Filtered oil comes down a fill pipe in a tank's valve compartment. A duct on the tank floor must carry it under a partition and release it behind the worktable, so that fresh oil sweeps round the table's back. Datum: the pipe's axis at the floor; x to the right, y to the rear.

- The pipe is 21.3 mm outside with a 14.9 mm bore. It ends 13 mm above the floor and is lowered in from above.
- Gate guides stand at x = -30.
- The partition is at x = 105 to 108. Its opening runs from y = -105 to 95 and is 32 mm high; the bath also drains through it.
- A screw head, 16 mm in diameter, stands at x = 143, y = 118.
- The table's rear left corner is at x = 258, y = 90.
- A 2 mm plate closes the end behind the pipe.
- Flow: up to 50 l/min.
- 200 a year are needed.

Released under the pipe, the oil would stay in the compartment; sent straight to the right, it would strike the table's side. The duct therefore runs at 28° toward the rear. Its mouth lies left of the table, aimed about 47 mm behind the rear corner. On the way it clears the screw head by 9 mm.

It is a sawn length of rectangular steel tube, 40 x 20 mm with 2 mm walls, welded to the floor. At 20 mm high it leaves 12 mm free above it in the partition's opening, so the bath can still drain there. Inside it offers 36 x 16 mm, which slows the oil from 4.8 m/s in the pipe to about 1.4 m/s (0.00083 m³/s / 0.00058 m²).

The tube is 258 mm long and starts 18 mm behind the pipe's axis. With its end plate on, it still clears the gate guides by about 3 mm. A 23 mm hole in the top lets the pipe dip in with at least 0.8 mm of play all round, and needs no seal.

The part in build123d (millimetres):

```python
"""Inlet duct. The fill pipe dips into it; it sends the filtered oil along the floor of the work space, round the back of the table.

The origin lies on the pipe's axis at half the tube's height, 10 mm above the floor; x runs along the tube, which is welded in turned 28 degrees toward the rear."""

from build123d import *

UP = (0, 0, 1)
RIGHT = (1, 0, 0)
BACK = (0, 1, 0)
AXES = {"X": RIGHT, "Y": BACK, "Z": UP}
CUT = Mode.SUBTRACT


def both(half, middle=0):
    return (middle - half, middle + half)


TUBE_WALL = 2
INLET_W = 40
INLET_H = 20
INLET_R = 3
INLET_SPAN = (-18, 240)
INLET_HOLE = 23
BASE = Location()


def rounds(d, span, places=(BASE,), mode=Mode.ADD):
    """A cylinder over the span along z of each place."""
    with Locations(*places), Locations((0, 0, sum(span) / 2)):
        Cylinder(d / 2, abs(span[1] - span[0]), mode=mode)


def bores(d, span, places=(BASE,)):
    rounds(d, span, places, CUT)


def across(axis, at):
    """The sketch plane square to an axis: (y, z) across X, (x, z) across Y, (x, y) across Z."""
    return {"X": Plane.YZ.offset(at), "Y": Plane.XZ.offset(-at), "Z": Plane.XY.offset(at)}[axis]


def run(sketch, axis, span, mode=Mode.ADD):
    extrude(sketch.sketch, amount=max(span) - min(span), dir=AXES[axis], mode=mode)


def prism(axis, points, span, mode=Mode.ADD, radius=0):
    with BuildSketch(across(axis, min(span))) as outline:
        Polygon(*points, align=None)
        if radius:
            fillet(outline.vertices(), radius)
    run(outline, axis, span, mode)


def rectangle(us, vs):
    (u0, u1), (v0, v1) = sorted(us), sorted(vs)
    return [(u0, v0), (u1, v0), (u1, v1), (u0, v1)]


def pad(axis, us, vs, span, radius, mode=Mode.ADD):
    """A rectangle with round corners, drawn along an axis."""
    prism(axis, rectangle(us, vs), span, mode, radius)


with BuildPart() as duct:
    for wall, mode in ((0, Mode.ADD), (TUBE_WALL, CUT)):
        pad("X", both(INLET_W / 2 - wall), both(INLET_H / 2 - wall), INLET_SPAN, INLET_R - wall, mode)
    bores(INLET_HOLE, (0, INLET_H / 2))

result = duct.part
```
